A drone's landing gear has pairs of parallel legs, 20 mm aluminium tubes, that a rung must keep at their spacing. The rung is two flat strips, each 14 mm wide and 2 mm thick, with their inner faces 7.5 mm apart, one on either side of the plane through both legs; an M3 bolt crosses them 17 mm from the leg's axis. This part joins the rung's end to the leg, at a place where the leg has no hole. When a skid drags on landing, up to 177 N runs along the rung. It lives in mud and spray, and 8,000 are needed a year.

Since the leg has no hole there, the part has to grip it by friction. A slit ring does that, and the rung's own bolt can close it: one M3 bolt holds the strips and clamps the leg.

Glass-filled nylon is stiff enough to grip yet bends at the slit, and it doesn't corrode against the tube. The ring is 25 mm long with a wall of 2.3 mm at mid height. The slit is 1.4 mm wide at its narrowest, which is the closing travel. Two ears, 14 mm high like the strips, fill the 7.5 mm between them. Each is about 3 mm thick, so 177 N bears on the bolt with 177 / (2 x 3 x 3) = 10 MPa.

The mould parts at mid height. Bore, slit and outside all draft from there, and a single side pin forms the bolt's hole.

The part in CadQuery (millimetres):

```python
"""Rung clamp."""

import math
import cadquery as cq

DRAFT, FINE_DRAFT = 1, 0.6
LEG_D = 20
RING_D = 24.6
RING_L = 25
EAR_Y = 17
EAR_H = 3.75
RUNG_W = 14


def tan(angle):
    return math.tan(math.radians(angle))


def turned(points):
    """A body of revolution about Z, from (radius, height) corners."""
    return cq.Workplane("XZ").polyline(points).close().revolve(360, (0, 0), (0, 1))


def leg_ring():
    """A slit ring with two ears, which the rung's bolt draws shut."""
    half = RING_L / 2
    end_r = RING_D / 2 - half * tan(DRAFT)
    ring = turned([(0, -half), (end_r, -half), (RING_D / 2, 0), (end_r, half), (0, half)])

    ear_y0, ear_y1 = 9, EAR_Y + 5.5
    ears = (
        cq.Workplane("XY")
        .center(0, (ear_y0 + ear_y1) / 2)
        .rect(2 * EAR_H, ear_y1 - ear_y0)
        .extrude(RUNG_W / 2, both=True, taper=FINE_DRAFT)
    )

    bore = turned([
        (0, -half),
        (LEG_D / 2 + 0.6, -half),
        (LEG_D / 2 + 0.12, -half + 0.5),
        (LEG_D / 2, 0),
        (LEG_D / 2 + 0.12, half - 0.5),
        (LEG_D / 2 + 0.6, half),
        (0, half),
    ])

    slit = (
        cq.Workplane("XY", origin=(0, 17.5, -half))
        .rect(2 * 0.85, 25)
        .extrude(half, taper=FINE_DRAFT)
    )

    bolt = cq.Workplane("YZ").center(EAR_Y, 0).circle(3.4 / 2).extrude(5, both=True)

    return ring.union(ears).cut(bore).cut(slit).cut(slit.mirror("XY")).cut(bolt)


result = leg_ring()
```
